Needed at 20,000 a year: the shaft of a flooded thruster motor, which keeps the rotor in line at about 5,200 rpm and, in reverse drive, holds it against a 16 N pull toward the tail; the propeller's torque does not pass through it. Zero is the tail end of the rotor plate's hub, and distances run toward the nose: the plate's hole, reamed to 3.01 mm before anodising narrows it a little, is 6.4 mm long; two plastic bushes of 3 mm bore lie from 7.05 to 12.05 mm and from 28.05 to 33.05 mm; a 3 mm bore collar follows, whose M2.5 set screw stands at 35.3 mm and whose place is adjusted to set the end play. Behind zero there is 1.4 mm of room, 7.8 mm wide, a wall stands at 38.3 mm, and sea water is everywhere.

The pull in reverse needs a stop at the tail end. A head 5 mm across and 1 mm thick gives it, and cold heading forms it from wire with hardly any waste. Stainless 316 stands the sea water and runs well in plastic bushes.

The shaft is ground in two steps. The seat in the plate is 3.03 mm, for a press fit in the hole: 0.02 mm over the reamed size, and a little more once the plate is anodised. The rest is 2.97 mm, which leaves 0.03 mm of play for water in the bushes and lets the shaft pass through them freely.

Near the nose end a flat, 1.2 mm from the axis, takes the set screw. It is 3.2 mm long for a 2.5 mm screw, so the collar can shift 0.35 mm either way when the end play is set. The flat's closed ends stop the screw if it slips. Overall the shaft is 38.7 mm long, 0.6 mm short of the wall.

The model, in CadQuery:

```python
"""Shaft. From the top of its head at z = 0. Head and collar carry reverse thrust; the set screw can't leave its flat."""

import cadquery as cq

BUSH_FLANGE_T = 0.75
FLANGE_T = 4.5
FLANGE_FACE = 16.5
SHOULDER_L = 2.8
TUBE_OVER = 2.15
EDGE = 0.3  # lead-in chamfer at the nose end, and rounding of the head's edge
LAMINATIONS = 43
LAMINATION_T = 0.35
STACK_L = LAMINATIONS * LAMINATION_T
STACK_FRONT = FLANGE_FACE - FLANGE_T - SHOULDER_L
STACK_REAR = STACK_FRONT - STACK_L
TUBE_END = STACK_REAR - TUBE_OVER
END_PLAY = 0.15
WASHER_T = 0.5
PLATE_T = 3.4
PLATE_HUB_L = 3
PLATE_FACE = TUBE_END - BUSH_FLANGE_T - END_PLAY - WASHER_T
SHAFT_D = 2.97
SHAFT_SEAT_D = 3.03
SHAFT_L, SHAFT_FLAT, SHAFT_FLAT_L = 38.7, 1.2, 3.2
SHAFT_HEAD_D, SHAFT_HEAD_H = 5, 1
SHAFT_SEAT_TO = SHAFT_HEAD_H + PLATE_HUB_L + PLATE_T
SHAFT_FROM = PLATE_FACE - SHAFT_SEAT_TO
COLLAR_L = 4.5
COLLAR_FROM = FLANGE_FACE + BUSH_FLANGE_T
SET_SCREW_Z = COLLAR_FROM + COLLAR_L / 2
SHAFT_FLAT_AT = SET_SCREW_Z - SHAFT_FROM

head, seat, journal = SHAFT_HEAD_D / 2, SHAFT_SEAT_D / 2, SHAFT_D / 2
shaft = (
    cq.Workplane("XZ")
    .polyline([(0, 0), (head, 0), (head, SHAFT_HEAD_H), (seat, SHAFT_HEAD_H), (seat, SHAFT_SEAT_TO), (journal, SHAFT_SEAT_TO), (journal, SHAFT_L), (0, SHAFT_L)])
    .close()
    .revolve(360, (0, 0), (0, 1))
    .faces("<Z").edges().fillet(EDGE)
    .faces(">Z").edges().chamfer(EDGE)
)
flat = (
    cq.Workplane("XY")
    .box(SHAFT_D, SHAFT_D, SHAFT_FLAT_L, centered=(False, True, True))
    .translate((SHAFT_FLAT, 0, SHAFT_FLAT_AT))
)

result = shaft.cut(flat)
```
